Job: the handwheel that sets the depth of cut on a surface grinder. One turn moves the grinding head 1 mm, and lifting it takes about 0.35 N m at the shaft (estimate).

The wheel carries a graduated ring that the operator turns to zero and clamps. The ring is 178 outside and 21 wide, and its rear edge belongs 24 in front of the outer bearing's face. Its bore of 167 is 16 long, from an inner step to the front. A steel shoe behind the step, 15 wide across the rim and centred on its screw, is drawn forward by an M4 thumb screw at a radius of 78, and must meet the ring before the wheel.

The shaft is 14 in diameter with a 5 x 5 key, up to a shoulder 38 from the bearing's face, then M10. Only the bearing's inner ring, 22.8 across, may be touched. The handle has an M8 stud. Dusty; 300 a year.

The graduated ring shapes the rim. It sits on a turned seat of 166.9, which gives 0.1 of play to turn it by hand. In front it stops against a lip 5 thick and as large as the ring, 178. The seat is 15.9 long and the ring's bore 16, so the shoe meets the ring's step before the wheel. The thumb screw pulls 5.5 inside the step's edge, so the shoe then tips until its inner edge, at a radius of 78 - 7.5 = 70.5, rests on the wheel. The ring gets (78 - 70.5) / (83.5 - 70.5) = 0.58 of the screw's force, which clamps it against the lip.

The wheel is sand cast in iron and turned. The rim is 22 wide, enough for the ring's seat and for the thumb screw's hole of 4.5. The handle's M8 thread lies opposite, at a radius of 76: 0.35 / 0.076 = 4.6 N at the hand. Across from the handle's spoke the web fans out over 100 degrees.

The inner front edge of the rim is chamfered where fingers lie. The hub is 39 long, so the nut clamps it, and touches only the inner ring.

The model, in CadQuery:

```python
"""Elevating wheel."""

from math import radians, tan
import cadquery as cq

SIDES = (-1, 1)
CLEAR = {3: 3.4, 4: 4.5, 5: 5.5, 6: 6.6, 8: 9, 10: 11, 12: 13.5}
CAST_FILLET = 3
RIM_BREAK = 1.5
COLLAR_D = 22
HUB_BORE, HUB_L, RIM_Z = 14, 39, 37
LIFT_WHEEL = (178, 26, 22)
HUB_D, HUB_SEAT, WHEEL_STOCK = 40, (35, 13), 2.5  # seat: diameter, length
SPOKE_W, SPOKE_T, SPOKE_Z, FAN = 26, 8, 25, 100  # z: at the hub; fan: the angle of the counterweight
DIAL_LIP = 5
DIAL_T = 5.5
DIAL_RECESS = 5
DIAL_PLAY = 0.1
HANDLE_INSET, DIAL_SCREW_INSET = 13, 11
KEYS = {12: (4, 4, 2.5, 1.8), 14: (5, 5, 3, 2.3), 24: (8, 7, 4, 3.3)}  # DIN 6885 by shaft: width, height, depth in shaft and hub


def turned(profile):
    """Revolves (diameter, z) or (diameter, z, corner radius) about Z."""
    points = [(p[0] / 2, p[1]) for p in profile]
    sketch = cq.Sketch().polygon(points + points[:1])
    for d, z, radius in [p for p in profile if len(p) == 3]:
        corner = cq.selectors.NearestToPointSelector((d / 2, z, 0))
        sketch = sketch.reset().vertices(corner).fillet(radius)
    return cq.Workplane("XZ").placeSketch(sketch.reset()).revolve(360, (0, 0, 0), (0, 1, 0))


HUB_BACK = [(COLLAR_D, 0), (COLLAR_D, 0.5), (HUB_SEAT[0] - 1, 0.5), (HUB_SEAT[0], 1), HUB_SEAT, (HUB_D + 2, HUB_SEAT[1])]

d, width, wide = LIFT_WHEEL
back, front = [RIM_Z + s * width / 2 for s in SIDES]
inner = d - 2 * wide

# The turned rim from back to front: the dial's seat, which is a little shorter than the dial's bore, and the lip.
seat, start, lip = d - 2 * DIAL_T - DIAL_PLAY, back + DIAL_RECESS + DIAL_PLAY, front - DIAL_LIP
feed_rim = [(inner, start), (seat - 1, start), (seat, start + 0.5), (seat, lip), (d, lip), (d, front, 2.5), (inner, front)]

# Hub, dished web and rim, with stock.
outer, low, high, middle = d + 2 * WHEEL_STOCK, start - WHEEL_STOCK, front + WHEEL_STOCK, (start + front) / 2
edge = 1.5
under, over = [
    [(HUB_D, SPOKE_Z + s * SPOKE_T / 2, CAST_FILLET), (inner, middle + s * SPOKE_T / 2, CAST_FILLET)]
    for s in SIDES
]
rim = [(inner + 1, low, edge), (outer, low, edge), (outer + 1, middle), (outer, high, edge), (inner + 1, high, edge)]
cast = turned([
    (0, -WHEEL_STOCK),
    (HUB_D - 1, -WHEEL_STOCK),
    *under,
    *rim,
    *over[::-1],
    (HUB_D - 1, HUB_L + WHEEL_STOCK, 4.5),
    (0, HUB_L + WHEEL_STOCK),
])

# Two windows leave a spoke to the handle, and opposite it a fan that more than offsets the handle's weight.
fan_y = d * tan(radians(FAN / 2))
windows = (
    cq.Sketch()
    .circle(inner / 2 - 0.2)
    .circle(HUB_D / 2 + 0.4, mode="s")
    .rect(d, SPOKE_W, mode="s")
    .polygon([(0, 0), (-d, fan_y), (-d, -fan_y), (0, 0)], mode="s")
    .reset()
    .vertices()
    .fillet(2 * CAST_FILLET)
    .reset()
)
cast = cast.cut(cq.Workplane("XY").placeSketch(windows).extrude(high, taper=1))

# The windows' rims, front and back, lie wholly beside the spoke.
cast = (
    cast.edges()
    .filter(lambda e: abs(e.Center().y) > SPOKE_W / 2 and abs(e.tangentAt(0.5).z) < 0.9)
    .fillet(CAST_FILLET)
)

wheel = cast.intersect(turned([(0, 0), *HUB_BACK, *feed_rim, (HUB_D, HUB_L), (0, HUB_L)]))

# The chamfer inside the rim's face, where the fingers lie; it runs out past the cast skin.
wheel = wheel.cut(turned([(inner + 2 * RIM_BREAK - 0.5, front), (inner - 0.5, front - RIM_BREAK), (inner - 0.5, front)]))

# Holes for the handle and the dial's screw
wheel = wheel.cut(
    cq.Workplane("XY", origin=(0, 0, back))
    .moveTo(d / 2 - HANDLE_INSET, 0)
    .circle(8 / 2)
    .moveTo(DIAL_SCREW_INSET - d / 2, 0)
    .circle(CLEAR[4] / 2)
    .extrude(width)
)

# Keyed bore
key_w, _, _, key_depth = KEYS[HUB_BORE]
wheel = wheel.cut(cq.Workplane("XY").circle(HUB_BORE / 2).extrude(HUB_L))
wheel = wheel.cut(cq.Workplane("XY").box(HUB_BORE / 2 + key_depth, key_w, HUB_L, centered=(False, True, False)))

result = wheel
```
